- One hand carries a 19 kg bench tool by this; allow 380 N for a jerk.
- Datum: a horizontal pivot axis across the tool, and the tool's middle plane.
- Ends: welded to two steel eyes, 15 mm outside, each lying from 22.2 to 42.2 mm off the middle plane.
- Motion: from upright, down toward the rear, until it rests on the frame's rear face, 75 mm behind the pivot.
- Upright stop: a 6 mm screw on one side of the frame, its centre 7 mm ahead of the pivot and 11.5 mm above it, its end 38.2 mm off the middle plane. The rod leans on it there.
- Obstacles: bolts 36 and 62 mm behind the pivot, whose ends stand 36.7 mm off the middle plane. The frame's top rear corner is 77 mm from the pivot.
- Upright, the frame reaches 17.5 mm above the pivot, and a gloved hand must fit above that.
- Bright, rust-resistant finish for site use.
- 3,000 a year.

A U of 8 mm round rod in S355 is enough. Treated as a simple beam 128 mm wide, the grip sees 380 N x 128 mm / 4 = 12.2 N m, or 242 MPa, which S355 carries but S235 doesn't. That steel also welds to the eyes without preheat at this size and takes chrome.

The rod meets the eyes 35 mm off the middle plane, where going straight on would run into the bolt ends. Each side is therefore cranked outward at 45 degrees before it reaches the first bolt, which leaves 4 mm beside the bolt ends, and runs straight again at 64 mm. All bends have the same 12 mm radius, 1.5 times the rod, so one bending tool makes them.

The grip lies 92 mm from the pivot. Its inner side, at 88 mm, swings past the frame's corner with 11 mm to spare, and upright it leaves about 70 mm above the frame for the hand. Between the sides there is 120 mm for the fingers. A large hand in a work glove is about 105 mm broad. Sides 46 mm off the middle plane would pass the bolts too, but would leave only 84 mm, some 20 mm too narrow for that hand.

The model, in CadQuery:

```python
"""Handle. A U of rod, cranked out to pass the frame bolts; the pivot is the x axis."""

import cadquery as cq

HANDLE_D = 8
HANDLE_L = 92
HANDLE_X = 64  # leaves 120 between the sides for a gloved hand; the rod is S355 for this width
HANDLE_R = 12
ROOT_X = 35
CRANK_AT = 18
EYE_D = 15

side = [(ROOT_X, -EYE_D / 2), (ROOT_X, -CRANK_AT), (HANDLE_X, ROOT_X - HANDLE_X - CRANK_AT), (HANDLE_X, -HANDLE_L)]
path = cq.Wire.makePolygon([cq.Vector(x, y, 0) for x, y in side + [(-x, y) for x, y in side[::-1]]]).fillet(HANDLE_R)

handle = cq.Workplane("XZ", origin=(*side[0], 0)).circle(HANDLE_D / 2).sweep(path)

result = handle
```
